- Passes a small geared motor's torque to the gear that turns a robot's head.
- Datum: the step on the motor shaft where its flats begin, z toward the shaft's end.
- Shaft: 5 mm round with two flats 3 mm across, from z 0 to 6.
- Mating gear: 36 teeth, module 0.8, 20° pressure angle, acetal, from z 0 to 5.5. Axes are 21.7 mm apart, 0.1 more than theory. Backlash of 0.2 mm at the theoretical distance is shared equally between the two wheels' teeth; the wider axes bring the total to 0.27 mm.
- The head needs twice the motor's torque, at half its speed.
- A plastic ceiling lies at z 6.5.
- Torque: 0.034 N m in use, 0.06 N m when the head is forced.
- Quiet running in a bedroom, no lubrication service, no loose screw or clip.
- 50,000 a year.

Half the speed from a 36-tooth gear means 18 teeth. Pitch diameter is 14.4 mm, so the worst tooth load is 0.06 / 0.0072 = 8.3 N, light for a 5 mm face in nylon. PA6 against acetal runs more quietly and wears less than acetal on itself.

The bore copies the shaft, flats included, and is 0.08 mm tight. It presses on without a clip, and PA6 is tough enough to hold that press without cracking. If it ever crept up, the ceiling would stop it after 1.5 mm, with 4.5 mm still on the flats.

Solid plastic between bore and teeth would shrink unevenly and spoil the tooth form. A ring groove 3 mm deep from the motor side leaves walls of about 1.3 mm under the teeth, and a 2 mm web joins them to the hub. The teeth are moulded in one wire-cut ring, so no parting line crosses them.

CAD program (CadQuery, mm):

```python
"""Pinion."""

import math
import cadquery as cq

MODULE = 0.8
PINION_TEETH = 18
PRESSURE_ANGLE = 20
BACKLASH = 0.2
SHAFT_D = 5
SHAFT_FLATS = 3
SHAFT_PRESS = 0.08
PINION_W = 5


def turned(*points):
    """The solid that a (radius, height) polygon sweeps about z."""
    return cq.Workplane("XZ").polyline(points).close().revolve(360, (0, 0, 0), (0, 1, 0))


def gear_outline(teeth):
    """Involute teeth, the first on +x; each wheel gives up half of the backlash."""
    pitch = MODULE * teeth / 2
    base, tip, root = pitch * math.cos(math.radians(PRESSURE_ANGLE)), pitch + MODULE, pitch - 1.25 * MODULE

    def involute(r):
        angle = math.acos(min(base / r, 1))
        return math.tan(angle) - angle

    def at(r, angle):
        return (r * math.cos(angle), r * math.sin(angle))

    half = math.pi / (2 * teeth) - BACKLASH / (4 * pitch) + involute(pitch)
    radii = [root + (tip - root) * k / 5 for k in range(6)]
    step = 2 * math.pi / teeth
    outline = cq.Workplane("XY").moveTo(*at(root, involute(root) - half))
    for k in range(teeth):
        rise, fall = ([at(r, k * step + side * (half - involute(r))) for r in radii] for side in (-1, 1))
        outline = (
            outline.spline(rise[1:], includeCurrent=True)
            .threePointArc(at(tip, k * step), fall[-1])
            .spline(fall[-2::-1], includeCurrent=True)
            .threePointArc(at(root, (k + 0.5) * step), at(root, (k + 1) * step - half + involute(root)))
        )
    return outline.close()


# pressed on the motor shaft's two flats
bore = (
    cq.Workplane("XY")
    .circle((SHAFT_D - SHAFT_PRESS) / 2)
    .extrude(PINION_W)
    .intersect(cq.Workplane("XY").rect(SHAFT_D, SHAFT_FLATS - SHAFT_PRESS).extrude(PINION_W))
)

pinion = (
    gear_outline(PINION_TEETH)
    .extrude(PINION_W)
    .cut(bore)
    .cut(turned((3.8, PINION_W - 2), (4.8, PINION_W - 2), (4.9, 0), (3.7, 0)))  # keeps the walls even
)

result = pinion
```
